When a foot of a landing aircraft drags, its leg plate tries to rock between two upright hull frames, and a pair of braces must box plate and frames together. Each brace stands on a plate arm 24 mm wide, between frame faces 119 mm apart; from a datum where the plate meets the front frame, the plate rises 3.6 mm toward the rear one, and a fuel pump's plate lies level across both braces, 105 mm up. The rocking moment of 370 N m puts about 1.5 kN of shear into each brace, fuel vapour and damp are present, and 120 are made a year.

This is a shear panel with all four edges fixed by what it touches, so what I choose is the material, the thickness and how much to cut out. Plywood bonds directly to wooden frames; I take 9 mm, which gives a wider glue edge than a thin metal web and needs no flanges. A laser cuts it with the sloping foot, so it beds on the plate with an even glue line; the char is sanded lightly off the edges before they are glued. Bare plywood would soak up damp and fuel, so I take birch with waterproof glue between its plies, and brush epoxy over all that the joints leave bare, the hole's edge too.

A 44 mm hole in the middle saves weight. About 59 mm of height remains there, and 1,500 N / (59 × 9 mm) is 2.8 MPa. The front edge carries the same force through 105 × 9 mm of glue at 1.6 MPa.

The part in FreeCAD (millimetres):

```python
"""Leg brace. Stands on an arm of the leg plate, and boxes bulkhead (the front frame) and joint frame (the rear one) together.

Drawn lying flat, with its thickness along Z: X runs aft from the aircraft's nose, Y up from the plane of its booms.
The datum, where the plate meets the front frame, is at X 2249, Y -245.4."""

import FreeCAD as App
import Part
from FreeCAD import Vector
from math import radians, tan

NOSE_UP, BOOM_HEIGHT = 1.75, 832
AIRCRAFT = App.Placement(Vector(0, 0, BOOM_HEIGHT), App.Rotation(Vector(0, 1, 0), NOSE_UP))
GROUND = AIRCRAFT.inverse()
BOND = 0.15
HULL_JOINT_X = 2374
LEG_XS = (1185, 2237)
LEG_BLOCK_Z = 510
BACKING_T = 8
FRAME_PLY = 6
MAIN_PLY = 9
JOINT_FRAME_X = HULL_JOINT_X - FRAME_PLY
BULKHEAD_FOOT = GROUND.multVec(Vector(LEG_XS[1], 0, LEG_BLOCK_Z + BACKING_T))
BULKHEAD_X = round(BULKHEAD_FOOT.x - FRAME_PLY / 2)
BRACE_TOP = -140


def leg_plate_top(x):
    return BULKHEAD_FOOT.z + (x - BULKHEAD_FOOT.x) * tan(radians(NOSE_UP))


x0, x1 = BULKHEAD_X + FRAME_PLY + BOND, JOINT_FRAME_X - BOND
outline = Part.makePolygon([
    Vector(x0, leg_plate_top(x0) + BOND, 0),
    Vector(x1, leg_plate_top(x1) + BOND, 0),
    Vector(x1, BRACE_TOP, 0),
    Vector(x0, BRACE_TOP, 0),
    Vector(x0, leg_plate_top(x0) + BOND, 0),
])
brace = Part.Face(outline).extrude(Vector(0, 0, MAIN_PLY))
hole_centre = Vector((x0 + x1) / 2, (leg_plate_top(x1) + BRACE_TOP) / 2, 0)
brace = brace.cut(Part.makeCylinder(22, MAIN_PLY, hole_centre))

result = brace
Part.show(result)
```
